A heating station in a plastic case stands on a shelf beside a robot. A sheet bracket reaches over it, and this pad, fixed to the bracket, presses on the case so that the station stays put when the machine is moved.

Datum: left end of the bracket, its rear face, top of the case; x right, y rearward, z up.

- Bracket: two upright slots for M2.5 x 8 screws at x = 4 and 20. The screws can sit from z = 4.5 to 11.5. The sheet is 1.5 mm thick, and a side flange bends rearward from x = 39.
- Station: 1.9 kg. Its case reaches from y = -30.5 to 107.5, with its middle at x = 3.5, y = 38.5. Allow jolts of 3 g, about 56 N upward.
- The case must not be scratched, and the pad must slide up off the case before the bracket is taken away.
- Quantity: 200 a year.

The pad touches a plastic case again and again, so it should be softer than metal and still hold a thread. Acetal does both. At 200 a year a mould would not pay, so a plain block is milled from bar.

It is 34 mm long, 8 mm deep and 9 mm high. The length stops 5 mm before the bracket's bend, so the pad lies flat on the sheet. The pad sits ahead of the case's middle, so a jolt of 56 N, taken at that middle, tips the case about its lower front edge. The pad's rear edge then takes 56 x 69 / 38.5 = 100 N. Even if only 10 x 1 mm of it bears, that is 10 MPa, a quarter of what a case plastic such as ABS stands, and will not mark the case.

Two M2.5 threads go right through the 8 mm depth, 4.5 mm above the underside. The screws reach 6.5 mm into them, over 14 turns, which suits a soft material. Loosened, they let the pad rise 7 mm in the bracket's slots.

The slots run the way the jolt pushes, so only friction holds the pad down. Tightened to 0.2 N m, each screw clamps with about 0.2 / (0.2 x 0.0025) = 400 N. With friction of 0.2 at the pad and 0.15 under the head, it holds 400 x 0.35 = 140 N. The 100 N falls almost wholly on the left screw, which holds it alone. But acetal creeps and the grip fades, so both screws must be tightened to 0.2 N m again each time before the machine is moved.

The part in FreeCAD (millimetres):

```python
"""Clamp pad, drawn in the robot's coordinates: the brief's datum lies at (-42, 6.5, 168)."""

import FreeCAD as App
import Part
from FreeCAD import Vector

Y = Vector(0, 1, 0)
SHEET = 1.5

STATION = ((-75.5, -SHEET), (-24, 114), (40.5, 168))
HOLD_DOWN = ((-42, 0), (5, 42), (169, 184))
PAD_SCREWS = [Vector(x, HOLD_DOWN[1][0], 172.5) for x in (-38, -22)]


def holes(starts, way, d, depth):
    return [Part.makeCylinder(d / 2, depth, start, way) for start in starts]


def make_clamp_pad():
    front = HOLD_DOWN[1][0] + SHEET
    datum = Vector(HOLD_DOWN[0][0], front, STATION[2][1])
    mouths = [seat + Y * SHEET - datum for seat in PAD_SCREWS]

    # The piece's own origin is at the datum
    pad = Part.makeBox(-8 - HOLD_DOWN[0][0], 8, 9)
    pad = pad.cut(holes(mouths, Y, 2.5, 8)).Solids[0]
    pad.Placement = App.Placement(datum, App.Rotation())
    return pad


result = make_clamp_pad()
Part.show(result)
```
